- One of two long beams under a lifting deck of 1,550 x 1,200 mm. 60 a year.
- Datum: underside of the deck plate, at mid-length; forward is plus.
- Cross ribs meet its inboard face at 0 and at ±645 mm, and brackets meet its outboard face at the same places.
- Two roller-track flats, 15 mm thick, are welded to the inboard face from +222 to +562 mm. They lie 0 to 15 and 75 to 90 mm down.
- The deck's edge angles have their inner faces at ±769 mm. Their lower legs reach in to ±735 mm, with the top of the leg 74 mm down.
- Lowered, the deck rests on pads at ±625 mm, 80 mm down.
- A height sensor's wire hooks on 200 mm behind the middle.
- Worst load: 11.5 kN at the middle, deck resting on its pads.

Between the pads the beam spans 1,250 mm, so 11.5 kN gives 3.6 kN m. A 20 mm plate, 80 mm deep, has a section modulus of 21,333 mm³ and sees 168 MPa. S355 carries that with a factor of two.

A sawn bar would fit the middle but not the rest, so the outline is laser-cut in one piece. Over the track it deepens to 90 mm, which backs the lower flat along its whole length. Slopes 30 mm long lead back to 80 mm, the height of the pads.

At the ends the beam must reach the edge angles without hitting their lower legs. It steps up to 70 mm deep from 734 mm outward, which leaves 4 mm above the leg and 1 mm beside it. The angle's root is not square, though: a rolled 80 x 40 x 6 angle has a radius of 7 mm there, and square lower end corners on the beam would foul it by 0.7 mm. Both corners therefore have a chamfer of 5 x 5 mm, which clears it. A 20 mm hole, 50 mm down, takes the sensor's hook.

The model, in FreeCAD:

```python
"""Deck beam. y = 0 is its top. It is deeper at the track, and its ends step over the skirt's inward leg."""

import FreeCAD as App
import Part
from FreeCAD import Vector

LENGTH = 1550
END_Y = LENGTH / 2
SKIRT_H, SKIRT_T = 80, 6
SKIRT_FLANGE = 40  # edge angle 80 x 40 x 6, with its short leg inward
END_CHAMFER = 5  # clears the edge angle's root radius of 7
DECK_BEAM_T = 20
TRACK_T = 15
TRACK_FROM = 222
TRACK_TO = 562
TRACK_PLAY = 1  # the two flats of a track are welded on a gauge block
TRACK_ROLLER_D = 59
WIRE_Y = -200

TRACK_GAP = TRACK_ROLLER_D + TRACK_PLAY

end, toe, step, deep = END_Y - SKIRT_T, END_Y - SKIRT_FLANGE - 1, SKIRT_T + 4 - SKIRT_H, -2 * TRACK_T - TRACK_GAP
points = [
    (end, 0),
    (-end, 0),
    (-end, step + END_CHAMFER),
    (END_CHAMFER - end, step),
    (-toe, step),
    (-toe, -SKIRT_H),
    (TRACK_FROM - 30, -SKIRT_H),
    (TRACK_FROM, deep),
    (TRACK_TO, deep),
    (TRACK_TO + 30, -SKIRT_H),
    (toe, -SKIRT_H),
    (toe, step),
    (end - END_CHAMFER, step),
    (end, step + END_CHAMFER),
]
outline = Part.makePolygon([Vector(x, y, 0) for x, y in points + points[:1]])
beam = Part.Face(outline).extrude(Vector(0, 0, DECK_BEAM_T))
beam = beam.cut(Part.makeCylinder(20 / 2, DECK_BEAM_T + 2, Vector(WIRE_Y, 30 - SKIRT_H, -1)))  # the height sensor's wire hooks in here

result = beam
Part.show(result)
```
